Each thigh of a white toy robot has a dark armour plate on its outer side, which should stand clearly proud and show no screw. It sits in a shallow pocket with a flat floor that slopes by 14 degrees, falling toward the top of the leg. From the screw's axis, the pocket is 45.4 mm long, evenly up and down, and 19.4 mm wide at its widest, near the lower end; its ends narrow to about 14.4 mm below and 12.3 mm above. A 2.3 x 8 mm screw comes from inside the thigh, square to the leg's side and not to the floor, with 5.6 mm of it standing above the floor. Children grip the toy here and drop it. Two go into every robot, so 200,000 are needed a year.

A second colour on a white leg could be sprayed, but handling would wear it off. A separate moulding in black ABS keeps its colour all through, and one shape serves both legs because it is symmetrical about its long axis.

The plate is 45 mm long and 19 mm wide, which leaves about 0.2 mm to the pocket on each side. It rises 7.4 mm from the sloping floor, and its face runs parallel to it. The outer edge is bevelled by about 1.2 mm, so there is no sharp rim under a child's hand.

Solid plastic of that depth would sink, so the back is hollowed to a wall of about 1.4 mm. One boss, 5 mm wide, comes down to the floor and takes the screw's 5.6 mm. Its pilot ends 1.3 mm under the face, so no screw shows. The boss's own wall is about 1.8 mm thick where it meets the 1.4 mm face, though, and only some 0.8 mm would be safe from sinking. A faint mark can show there on the black, so the face needs a fine spark-eroded grain to mask it. The pilot's lead-in also lies too low and all but misses the boss, so the screw can raise a burr at the foot or start a split there. The pilot must start 0.9 mm higher and end where it does now, which still leaves the screw 4.9 mm beyond the lead-in. The pocket keeps the plate from turning, and a single screw is enough.

The model, in build123d:

```python
"""Thigh pad, drawn where it sits on the leg: Y up from the ground, Z out of the leg's side.

The screw's axis stands at X 0, Y 128, and meets the pocket's floor at Z 15.4.
"""

import math
from build123d import *

WALL = 1.4
DRAFT = 0.8
BOSS_DRAFT = 0.6
TALL = 45  # ribs and bosses run up into the shell
PILOT_D = 1.85
POST_D = 4.8
PAD = ((7, 105.5), (9.5, 110), (8.5, 146), (6, 150.5))
PAD_Y, PAD_SEAT, PAD_SLOPE, PAD_RISE = 128, 15.4, 14, 7.4


def tan(degrees):
    return math.tan(math.radians(degrees))


def both(points):
    """An outline from its right half, given from the bottom up."""
    return (*points, *((-x, y) for x, y in reversed(points) if x))


def corners(points, z, grow=0.0, r=0.0):
    """The outline at height z, grown all round: for each corner the start, middle and end of its rounding."""
    pts = [Vector(x, y, z) for x, y in points]
    if sum(a.cross(b).Z for a, b in zip(pts, pts[1:] + pts[:1])) < 0:
        pts.reverse()
    out = []
    for a, p, b in zip(pts[-1:] + pts, pts, pts[1:] + pts[:1]):
        n1, n2 = ((v - u).normalized().cross(Vector(0, 0, 1)) for u, v in ((a, p), (p, b)))
        mitre = (n1 + n2) / (1 + n1.dot(n2))
        convex = math.copysign(1, n1.cross(n2).Z)
        radius = convex * max(r + convex * grow, 0.25) if r else 0
        out.append([p + mitre * (grow - radius) + n * radius for n in (n1, mitre.normalized(), n2)])
    return out


def faceted(points, levels, slope=0.0):
    """A solid of flat faces through the outline at several levels (z, grow), which fall by the slope along Y."""
    rings = [[c[0] - Vector(0, 0, c[0].Y * tan(slope)) for c in corners(points, *level)] for level in levels]
    sides = [(a[k - 1], a[k], b[k], b[k - 1]) for a, b in zip(rings, rings[1:]) for k in range(len(a))]
    return Solid(Shell([Face(Wire.make_polygon(face)) for face in (rings[0], *sides, rings[-1])])).fix()


def peg(at, d, z0, z1, draft=DRAFT):
    """A round of diameter d at z0, which narrows toward z1 by the draft."""
    plane = Plane((*at, z0), (1, 0, 0), (0, 0, z1 - z0))
    if draft:
        return Solid.make_cone(d / 2, d / 2 - abs(z1 - z0) * tan(draft), abs(z1 - z0), plane)
    return Solid.make_cylinder(d / 2, abs(z1 - z0), plane)


def turned(profile):
    """A profile (radius, z) turned about Z."""
    return Solid.revolve(Face(Wire.make_polygon([(r, 0, z) for r, z in profile])), 360, Axis.Z)


def boss(at, d, tip=0.0):
    """A round that hangs from the shell down to its tip."""
    under = 2 * (tip <= 0)
    return peg(at, d - 2 * under * tan(BOSS_DRAFT), tip - under, TALL, -BOSS_DRAFT)


def pilot(at, mouth, end):
    """The hole for a thread-forming screw, with draft and a lead-in; here the lead-in lies below the boss's sloping foot and all but misses it."""
    way, r = math.copysign(1, end - mouth), PILOT_D / 2
    return Pos(*at) * turned(((0, mouth - way), (r + 0.3, mouth - way), (r + 0.3, mouth), (r, mouth + 0.4 * way), (r - abs(end - mouth) * tan(BOSS_DRAFT), end), (0, end)))


def hollowed(skin, rooms, ribs):
    """The skin less its rooms, with ribs and bosses left standing in them."""
    with BuildPart() as room:
        for body in rooms:
            add(body)
        for feature in ribs:
            add(feature, mode=Mode.SUBTRACT)
    return skin - room.part


def pad_body(wall=0.0):
    """The pad stands on a sloping seat; its edge is bevelled."""
    seat, top = PAD_SEAT + PAD_Y * tan(PAD_SLOPE), PAD_RISE - wall
    return faceted(both(PAD), ((seat - bool(wall), -wall), (seat + top - 1.2 + wall / 2, -wall - 0.15), (seat + top, -1.2 - wall * 0.6)), PAD_SLOPE)


with BuildPart() as pad:
    add(hollowed(pad_body(), [pad_body(WALL)], [boss((0, PAD_Y), POST_D)]))
    add(pilot((0, PAD_Y), PAD_SEAT - 0.6, PAD_SEAT + PAD_RISE - 1.3), mode=Mode.SUBTRACT)

result = pad.part
```
